Thumb key that starts each stroke of an electronic pipette, pressed thousands of times a week. It stands on a tactile switch with a 1.8 mm plunger, which clicks at about 2 N, travels 0.3 mm and returns the key. Taking the plunger's top as zero, the handle's skin lies about 11.5 mm above and climbs roughly 20° toward the pipette's tip. The key comes out through an oval sleeve in the shell, 12.9 x 9.5 mm at zero and narrowing 1.2° a side going up. The sleeve's lower end is 1.3 mm above zero, with a wall 1.3 mm thick there. The key goes in from inside before the circuit board and must not fall out through the front. It is wiped with 70% ethanol. Yearly need: 5,000.

A key this tall would sink if it were moulded solid, so it is a hollow ABS injection moulding with walls of about 1.1 mm and a 1.2 mm roof. A central stem, about 2 mm across at its foot, carries the press straight to the plunger.

The body is an oval of 12.6 x 9.2 mm with the sleeve's own 1.2° of draft, which keeps the gap near 0.16 mm all the way up. Two ears at the foot, 1 mm thick, reach 1.2 mm beyond the oval's ends. They catch under the sleeve with 0.3 mm of play, so the key is held in without touching the shell at rest.

The top is a dome tilted by 20° to follow the skin. It stands about 3 mm proud, where a thumb finds it without looking, and its edge is rounded to 0.9 mm.

CAD program (CadQuery, mm):

```python
"""Start key."""

import math
import cadquery as cq

START = (6.3, 4.6)
BOARD_H = 4
BOARD_T = 1
SWITCH_H = 1.9
EAR_T = 1
BOARD_TOP = BOARD_H + BOARD_T
KEY_H = BOARD_TOP + SWITCH_H


def oval(axes, grow, z0, z1, draft=1.2):
    """An elliptic prism with draft toward z1."""
    g = grow - math.radians(draft) * abs(z1 - z0)
    return (
        cq.Workplane("XY", origin=(0, 0, z0))
        .ellipse(axes[0] + grow, axes[1] + grow)
        .workplane(offset=z1 - z0)
        .ellipse(axes[0] + g, axes[1] + g)
        .loft()
    )


def crown(top, radii, reach, inset=0):
    """All that lies under a dome at the place top, which is curved by two radii: along x and across."""
    steps = [i / 10 for i in range(-10, 11)]
    points = [
        [
            cq.Vector(
                u * reach[0],
                v * reach[1],
                -inset - (u * reach[0]) ** 2 / (2 * radii[0]) - (v * reach[1]) ** 2 / (2 * radii[1]),
            )
            for v in steps
        ]
        for u in steps
    ]
    dome = cq.Face.makeSplineApprox(points, tol=1e-3, minDeg=3, maxDeg=8)
    return cq.Workplane(obj=cq.Solid.extrudeLinear(dome.moved(top), cq.Vector(0, 0, -30)))


axes = START
top = 21.6
tilt = -20
radii = (15, 6)
edge = 0.9

place = cq.Location((0, 0, top - KEY_H), (0, 1, 0), tilt)

body = oval(axes, 0, 0, 22).intersect(crown(place, radii, (10, 6)))
body = body.faces(">Z").edges().fillet(edge)

ears = cq.Workplane("XY").rect(2 * axes[0] + 2.4, 2.6).extrude(EAR_T)
hollow = oval(axes, -1.1, -1, 22).intersect(crown(place, radii, (10, 6), 1.2))
pin = (
    cq.Workplane(cq.Plane(origin=(0, 0, 20), xDir=(1, 0, 0), normal=(0, 0, -1)))
    .circle(2.3 / 2)
    .extrude(20, taper=0.5)
    .intersect(crown(place, radii, (10, 6), 0.6))
)

result = body.union(ears).cut(hollow).union(pin)
```
